Design the base that carries a desktop hot-air engine and its spirit lamp and gives it the look of an old instrument; 1,000 are needed a year. Measured from the base's middle, the engine overhangs from x = -63 to 63 mm and from y = -35 to 36 mm, and the footprint may not pass 175 × 115 mm. Two metal rails stand on top, held from below by M3 × 20 screws with 9 × 0.8 mm washers at x = -4 and 25.5, y = ±11.6, which need at least 6 mm of thread in the rails; two screw heads, 4.5 mm wide and 2.5 mm high, hang under the rails at x = 7, y = ±11.6. The lamp, 25 mm across and 16 mm high with its wick, stands at x = -48 under a glass tube 16.5 mm above the base's top, with its wick 9 mm below the glass, and lifts out by hand. Four 10 mm adhesive feet go underneath.

Walnut suits the instrument look, and a CNC router makes it without tooling. The block is 158 × 100 × 22 mm, so the engine keeps at least 14 mm of wood round it. A 7 mm wide bevel at 30° runs round the top edge.

The lamp pocket follows from the flame gap: 16.5 + depth - 16 = 9, so it is 8.5 mm deep. At 28 mm across it leaves 1.5 mm round the bottle, and 13.5 mm of wood stays below.

Threads in wood would strip, so the four screws pass through 3.4 mm holes into the rails. Their heads sit in sinks 10 mm wide and 9.5 mm deep, clear of the table. That leaves 12.5 mm of wood above each washer and 20 - 12.5 - 0.8 = 6.7 mm of thread in the rail. Two recesses, 5.5 mm wide and 3.5 mm deep, clear the heads under the rails, which can then lie flat.

CAD program (CadQuery, mm):

```python
"""Base."""

from math import radians, tan
import cadquery as cq

BASE_L, BASE_W, BASE_H = 158, 100, 22
BEVEL_W, BEVEL_ANGLE = 7, 30
LAMP_X, POCKET_D = -48, 28
POCKET_DEPTH = 8.5  # the wick holder stands 3.5 above the wood, and the lamp is lifted by it
BASE_HOLE_D = 3.4
SINK_D = 10
SINK_DEPTH = 9.5
HEAD_ROOM_D, HEAD_ROOM_DEPTH = 5.5, 3.5  # under the rails, for the heads of the block's screws
PLATE = 4.76
RAIL_SCREW_X = 25.5
BLIND_SCREW_X = -4
BLOCK_X = 7
BLOCK_W = 28
SIDE = BLOCK_W / 2
SCREW_Y = SIDE - PLATE / 2
BASE_SCREWS = [(x, y) for x in (BLIND_SCREW_X, RAIL_SCREW_X) for y in (-SCREW_Y, SCREW_Y)]
BLOCK_SCREWS = [(BLOCK_X, y) for y in (-SCREW_Y, SCREW_Y)]


def bevelled(plane, width, length):
    """A bar with both top edges bevelled, drawn on the plane and centred on it."""
    half = width / 2
    shoulder = BASE_H - BEVEL_W * tan(radians(BEVEL_ANGLE))
    return (
        cq.Workplane(plane)
        .polyline([
            (-half, 0),
            (half, 0),
            (half, shoulder),
            (half - BEVEL_W, BASE_H),
            (-half + BEVEL_W, BASE_H),
            (-half, shoulder),
        ])
        .close()
        .extrude(length / 2, both=True)
    )


def bore(d, z0, z1, places):
    return (
        cq.Workplane("XY", origin=(0, 0, z0))
        .pushPoints(places)
        .circle(d / 2)
        .extrude(z1 - z0)
    )


result = (
    bevelled("XZ", BASE_L, BASE_W)
    .intersect(bevelled("YZ", BASE_W, BASE_L))
    .cut(bore(POCKET_D, BASE_H - POCKET_DEPTH, BASE_H, [(LAMP_X, 0)]))
    .cut(bore(BASE_HOLE_D, 0, BASE_H, BASE_SCREWS))
    .cut(bore(SINK_D, 0, SINK_DEPTH, BASE_SCREWS))
    .cut(bore(HEAD_ROOM_D, BASE_H - HEAD_ROOM_DEPTH, BASE_H, BLOCK_SCREWS))
)
```
